An adjustable gripper needs something solid for its stop screw to hit. The screw, M5, rises on the centre line and strikes upward. Your part takes that blow and passes it to two M4 cap screws with 7 mm heads, at y ±14, which clamp it through a thin cover.

Datum is the centre of the housing's top face. The part is let into that face and must lie flush, because the cover sits flat on it. When the stop isn't in use, the screw's tip comes up to 3.3 mm below the face and must not touch. Keep within 16 mm across x and 36 mm along y; moving parts pass on both sides.

Load: 344 N steady at 7 bar, with blows estimated at up to 2.5 kN. 1,000 a year.

The part is a beam between two screw heads, struck in the middle, with under 3.3 mm of depth to work in. That calls for hard plate: 450 HB wear steel, which also resists being dented by the screw's end.

It is 32 x 9 x 2.8 mm, from a 34 mm outline whose round ends are shortened by the forks, and leaves 0.5 mm to the idle screw. Between the inner edges of the heads the span is 21 mm. The steady load gives 344 x 21 / 4 / (9 x 2.8² / 6) = 154 MPa. The estimated blow gives about 1,100 MPa, near this plate's yield, so it has to be tested.

The outline is laser cut. Each end is an open fork, 4.3 mm wide, that fits round its screw and still lies under the head. Both faces are ground to thickness, since they decide whether the bar lies flush and where the jaws stop. Zinc flake protects it.

The model, in build123d:

```python
"""Stop bar. Its underside is at z = 0; its upper face, at z = 2.8, lies flush with the housing's top face."""

from build123d import *

COVER_R = 0.5
COVER_HOLE_D = 4.3
COVER_SCREW_Y = 14
COVER_SCREWS = [(0, j * COVER_SCREW_Y) for j in (-1, 1)]
STOP_BAR_L = 34
STOP_BAR_W = 9
STOP_BAR_T = 2.8


def stop_bar_outline():
    with BuildSketch() as outline:
        SlotOverall(STOP_BAR_L, STOP_BAR_W, rotation=90)
        for x, y in COVER_SCREWS:
            SlotCenterPoint((x, 2 * y), (x, y), COVER_HOLE_D, mode=Mode.SUBTRACT)
        ends = outline.vertices().group_by(Axis.Y)
        fillet(ends[0] + ends[-1], COVER_R)
    return outline.sketch


# Takes the stop screw's blow; its forked ends lie under the cover screws' heads
outline = stop_bar_outline()
with BuildPart() as bar:
    extrude(outline, STOP_BAR_T)

result = bar.part
```
